A robot's neck begins with a servo, 40 mm in diameter, whose back has to be held 20 mm above a flat 10 mm deck and square to it. The servo's back has a 10 mm spigot, 1.5 mm high, and four M3 threads 6.5 mm deep on a 30 mm circle, and the deck has clearance holes to match; a 10 mm cable hole lies 27 mm behind the axis and must stay free. The head's movements tilt the joint with up to 11 N m, and 20 robots are built a year.

Four separate spacers would do for height, but each would stand on a tiny foot. One turned block of 6061 stands on a broad one, with its two faces cut parallel. Its bore centres the servo on the block, but not on the deck: there only the screws in their clearance holes place it, to within (3.4 − 3) / 2 = 0.2 mm.

It is 40 mm across, the same as the servo, so the joint is as wide as it can usefully be, and it still clears the cable hole by 2 mm. A 10 mm bore right through takes the spigot from either end, so the part cannot go in upside down.

The four holes are plain 3.4 mm ones. M3 x 35 screws pass from under the deck through 10 + 20 mm and hold 5 mm of the servo's thread, so one set clamps everything. At 11 N m each screw of the tensioned pair sees about 11 / (2 × 0.0212) = 260 N.

The part in CadQuery (millimetres):

```python
"""Neck post."""

import cadquery as cq

NECK_Z = 1585  # where neck pitch and roll cross
CLEAR = {2: 2.4, 2.5: 2.9, 3: 3.4, 4: 4.5, 5: 5.5, 6: 6.6, 10: 11}  # ISO 273 medium
LEAD_IN = 0.4
MINI_D = 40
MINI_L = 44
MINI_PILOT = 10
MINI_CASE_PCD = 30
NECK_REACH = 42
DECK_Z = 1469
DECK_T = 10

NECK_POST_H = NECK_Z - NECK_REACH - MINI_L - DECK_Z - DECK_T

result = (
    cq.Workplane("XY")
    .circle(MINI_D / 2)
    .circle(MINI_PILOT / 2)
    .extrude(NECK_POST_H)
    .faces("|Z")
    .edges()
    .chamfer(LEAD_IN)
    .faces(">Z")
    .workplane(origin=(0, 0, 0))
    .polarArray(MINI_CASE_PCD / 2, 45, 360, 4)
    .hole(CLEAR[3])
)
```
